Electricians reach the wiring inside a grinder's column through two openings in its back wall. Each needs a removable cover; that makes twenty a year.

The opening is 400 mm wide and 350 high, with 20 mm corner radii, in a flat 5 mm wall. From its centre, M5 threads lie 210 mm to each side, at mid-height and 185 mm above and below. The cover should keep out falling grinding dust and fingers, and take a push of 100 N from a hand without springing inward by more than 3 mm. It is opened a few times a year with a hex key, often by one person holding a lamp.

A flat sheet over the opening will do. It is laser-cut from 2 mm S235 and painted, with no folds, because the wall behind supports its rim.

The cover laps the opening by 20 mm all round, so it measures 440 × 390 mm, and the threads fall in the middle of the lap. Six M5 button-head screws hold it, through four 5.5 mm holes and, at the top, two keyholes. The corners have a 10 mm radius, so that nobody cuts a hand on them.

With six round holes, nothing would hold the cover once the last screw is out. It weighs 2.7 kg and would drop on the feet of someone with a lamp in one hand and a key in the other. So each keyhole has an 11 mm hole, which lets the 9.5 mm screw head through, centred 12 mm below the thread and joined to it by a 5.5 mm slot. The cover hangs on the two loosened top screws until it is raised 12 mm and lifted off. The wall still backs the larger holes, which stay 9.5 mm clear of the opening's rounded corners.

For stiffness, a 100 N push in the middle of a 400 × 350 mm panel, 2 mm thick and resting on its edges, gives about 1 mm. Thinner sheet would save little and rattle more.

There is no gasket. The lap stops falling dust, but fine dust can still creep in along the top edge, where the screws are 420 mm apart.

The part in CadQuery (millimetres):

```python
"""Hatch cover."""

import cadquery as cq

SHEET = 2
HATCH_LAP = 20
HATCH = (400, 350)
KEYHOLE = (11, 12)  # passes a screw's head: diameter, distance below the thread
CLEAR = {3: 3.4, 4: 4.5, 5: 5.5, 6: 6.6, 8: 9, 10: 11, 12: 13.5, 16: 17.5, 20: 22}


def hatch_screws(size, rows):
    return [(u * (size[0] + HATCH_LAP) / 2, v * (size[1] + HATCH_LAP) / 2) for u in (-1, 1) for v in rows]


size = HATCH
rows = (-1, 0, 1)
top, (d, drop) = hatch_screws(size, rows[-1:]), KEYHOLE

cover = (
    cq.Workplane("XY")
    .box(size[0] + 2 * HATCH_LAP, size[1] + 2 * HATCH_LAP, SHEET, centered=(True, True, False))
    .edges("|Z")
    .fillet(10)
    .faces(">Z")
    .workplane()
    .pushPoints(hatch_screws(size, rows[:-1]))
    .hole(CLEAR[5])
    .pushPoints([(x, y - drop / 2) for x, y in top])
    .slot2D(drop + CLEAR[5], CLEAR[5], 90)  # the cover hangs here on loosened screws
    .cutThruAll()
    .pushPoints([(x, y - drop) for x, y in top])
    .hole(d)
)

result = cover
```
